Under the bearings of a belt idler a spacer stands on the mounting face and holds the lower inner ring 4.5 mm above it, while a 5 mm shoulder screw passes through and clamps the stack. The idler's lip, with a 9 mm bore, turns round the spacer from 0.5 to 4.5 mm above the face; the inner ring is 6.9 mm across outside and the outer ring, which also turns, starts at 7.3 mm. With 100 N of belt pull acting 9.5 mm above the face, the joint must stay shut so that the screw's thread isn't bent, and there are three idlers in each of 300 robots a year, so 900 spacers.

The two ends want different diameters. The upper end may touch only the inner ring, so it is a land 6.8 mm across and 0.5 mm high. The foot should be as wide as the turning lip allows: 8.4 mm in the 9 mm bore, with 0.3 mm of air all round.

The belt's moment at the face is 100 N x 9.5 mm = 0.95 N m. A ring 8.4 mm across with a 5.1 mm bore begins to lift at one edge once the moment exceeds the clamping force times (8.4² + 5.1²) / (8 x 8.4) = 1.44 mm, so that asks for 660 N of clamping. An M5 screw tightened to 2 N m gives about 2 N m / (0.2 x 5 mm) = 2000 N, three times as much. The foot therefore stays flat on the face, and the thread sees tension only.

The bore is 5.1 mm, an easy slip over the shank. The sleeve is drilled and parted from stainless 303 bar, then faced to 4.5 mm, because that length sets the idler's height.

The model, in CadQuery:

```python
"""Axle sleeve. Its wide foot keeps the belt's pull off the axle's thread"""

import cadquery as cq

BEARING_Z = 4.5

IDLER_LIP = 9
RING_LAND = 6.8  # touches only a bearing's inner ring
SLEEVE_BORE, SLEEVE_D = 5.1, IDLER_LIP - 0.6

result = (
    cq.Workplane("XY")
    .circle(SLEEVE_D / 2)
    .circle(SLEEVE_BORE / 2)
    .extrude(BEARING_Z - 0.5)
    .union(
        cq.Workplane("XY")
        .circle(RING_LAND / 2)
        .circle(SLEEVE_BORE / 2)
        .extrude(BEARING_Z)
    )
)
```
